The coil of a 500 VA transformer is wound on this part, which then slides over the core's tongue and insulates the one from the other. The tongue is 38 x 57 mm; the windows beside it are 19 mm wide and 57 high. From the tube outward the coil builds 15.6 mm, and up to 17.2 if it bows, and it needs 52 mm of winding length. Eight wire ends leave at the lower end, four at the front and four at the back, 4.5 and 16.5 mm either side of centre, at various depths in the coil. Each goes to a bought terminal with a 2.0 mm knurled shank, 4.8 long, and a 3.5 mm collar; terminals must be 8 mm apart and 8 mm from the core. Coil temperatures reach 130 °C, and the material must not feed a flame. Volume is 4,000 a year.

Thin walls, eight terminal seats and 4,000 a year point to injection moulding, in glass-filled PBT of V0 grade for heat and flame.

The bore is 38.4 x 57.8 mm at its middle and opens by 0.5° toward both ends, so two cores can pull out. The tube's side walls are 1.3 mm at the middle, which leaves 17.5 mm to the outer legs for the coil. Two slides form the winding room. For their draft, the tube's front and back are slightly crowned and the cheeks thin from 1.6 mm toward the sides.

Over its cheeks the part is 56.6 mm tall, 0.4 under the window, with 53.4 mm between cheeks. The cheeks stop 0.5 mm short of the outer legs. Slots 2 mm wide run in from the lower cheek's rim to each wire end. Beside them stand 5 mm bosses with 1.9 mm holes, which the knurls bite into. The closest terminals are 12 mm apart, 8.5 between collars.

The part in build123d (millimetres):

```python
"""Bobbin. A tube with two cheeks, drafted from its middle planes; the lower cheek carries the terminals."""

from math import copysign, radians, tan
from build123d import *

SHANK_D = 2
CORE_W = 114
STACK = 57
LEG = CORE_W / 6  # outer legs, yokes and windows; the tongue is twice as wide
WINDOW_H = 3 * LEG
TONGUE_PLAY, STACK_PLAY, END_PLAY, TUBE_WALL, CHEEK, TUBE_R, DRAFT = 0.4, 0.8, 0.4, 1.3, 1.6, 1.5, 0.5
BORE_W, BORE_D = 2 * LEG + TONGUE_PLAY, STACK + STACK_PLAY
CROWN, ROOT_R = 0.2, 0.35  # of the tube's front and back, for draft; inside corners
TUBE_W, TUBE_D = BORE_W + 2 * TUBE_WALL, BORE_D + 2 * (TUBE_WALL + CROWN)
BOBBIN_H = WINDOW_H - END_PLAY
TRAVERSE = BOBBIN_H - 2 * CHEEK
RIM = 17  # the cheeks stand out this far from the tube, and 0.5 clear of the outer legs
BOSS_D, BOSS_H, TERMINAL_Y, TERMINAL_ASIDE = 5, 5, 39.5, 6  # under the lower cheek, each beside its tail's slot
BOSS_HOLE = SHANK_D - 0.1  # the terminal's knurl bites into it
PRIMARY_BUILD, SECONDARY_BUILD = 5 * 0.704, 4 * 0.939  # layers of 62 and of 41 turns; the wire over its enamel, IEC 60317
LAYERS = {"Inner primary": PRIMARY_BUILD, "Primary wrap": 0.15, "Outer primary": PRIMARY_BUILD, "Barrier": 0.5,
          "Inner secondary": SECONDARY_BUILD, "Secondary wrap": 0.15, "Outer secondary": SECONDARY_BUILD, "Outer wrap": 0.25}
TAIL_ROOM = 2
TAIL_X = (-16.5, -4.5, 4.5, 16.5)
BELOW = (Align.CENTER, Align.CENTER, Align.MAX)


def under(layer):
    """The build that lies under a layer of the coil."""
    return sum(list(LAYERS.values())[:list(LAYERS).index(layer)])


def lead_roots(letter, side, kind):
    """Each lead's winding, and in plan about the core's middle its tail and its terminal.

    H at the front, X at the back; odd numbers are starts, even ones finishes.
    """
    windings = [f"Inner {kind}"] * 2 + [f"Outer {kind}"] * 2
    return {f"{letter}{n + 1}": (w, (side * x, side * (TUBE_D / 2 + under(w) + LAYERS[w] / 2)),
                                 (side * (x + copysign(TERMINAL_ASIDE, x)), side * TERMINAL_Y))
            for n, (w, x) in enumerate(zip(windings, TAIL_X))}


LEADS = lead_roots("H", 1, "primary") | lead_roots("X", -1, "secondary")
TERMINALS = [terminal for _, _, terminal in LEADS.values()]


def coil_outline(build, mode=Mode.ADD):
    RectangleRounded(TUBE_W + 2 * build, TUBE_D + 2 * build, TUBE_R + build, mode=mode)


slope = tan(radians(DRAFT))
x, y = TUBE_W / 2, TUBE_D / 2
with BuildPart() as bobbin:
    with BuildSketch(Plane.XY.offset(-BOBBIN_H / 2)):
        coil_outline(RIM)
    extrude(amount=CHEEK)
    with BuildSketch(Plane.XZ):  # the cheek thins toward both sides, for draft
        rim = x + RIM
        Polygon((0, -TRAVERSE / 2), (rim, -TRAVERSE / 2 - rim * slope), (rim, 0), (-rim, 0), (-rim, -TRAVERSE / 2 - rim * slope), align=None)
    extrude(amount=y + RIM, both=True, mode=Mode.SUBTRACT)
    with BuildSketch() as tube:
        low = y - x * slope
        Polygon((x, low), (0, y), (-x, low), (-x, -low), (0, -y), (x, -low), align=None)
        fillet([v for v in tube.vertices() if abs(v.X) > 1], TUBE_R)
    extrude(amount=-BOBBIN_H / 2)
    fillet([e for e in bobbin.edges(Select.NEW) if -CHEEK / 2 < e.center().Z + TRAVERSE / 2 < 0], ROOT_R)
    with BuildSketch():
        RectangleRounded(BORE_W, BORE_D, ROOT_R)
    extrude(amount=-BOBBIN_H / 2, taper=-DRAFT, mode=Mode.SUBTRACT)
    mirror(about=Plane.XY)
    for winding, (at, across), _ in LEADS.values():  # a slot from the rim in to each tail
        with BuildSketch():
            with Locations((at, copysign(y + RIM, across))):
                SlotCenterToCenter(2 * (y + RIM - abs(across)), TAIL_ROOM, rotation=90)
        extrude(amount=-BOBBIN_H / 2, mode=Mode.SUBTRACT)
    with BuildSketch(Plane.XY.offset(-BOBBIN_H / 2)):  # bosses for the terminals
        with Locations(*TERMINALS):
            Circle(BOSS_D / 2)
    extrude(amount=-BOSS_H, taper=2 * DRAFT)
    with Locations(*[(*at, -BOBBIN_H / 2) for at in TERMINALS]):
        Cylinder(BOSS_HOLE / 2, BOSS_H, align=BELOW, mode=Mode.SUBTRACT)

result = bobbin.part
```
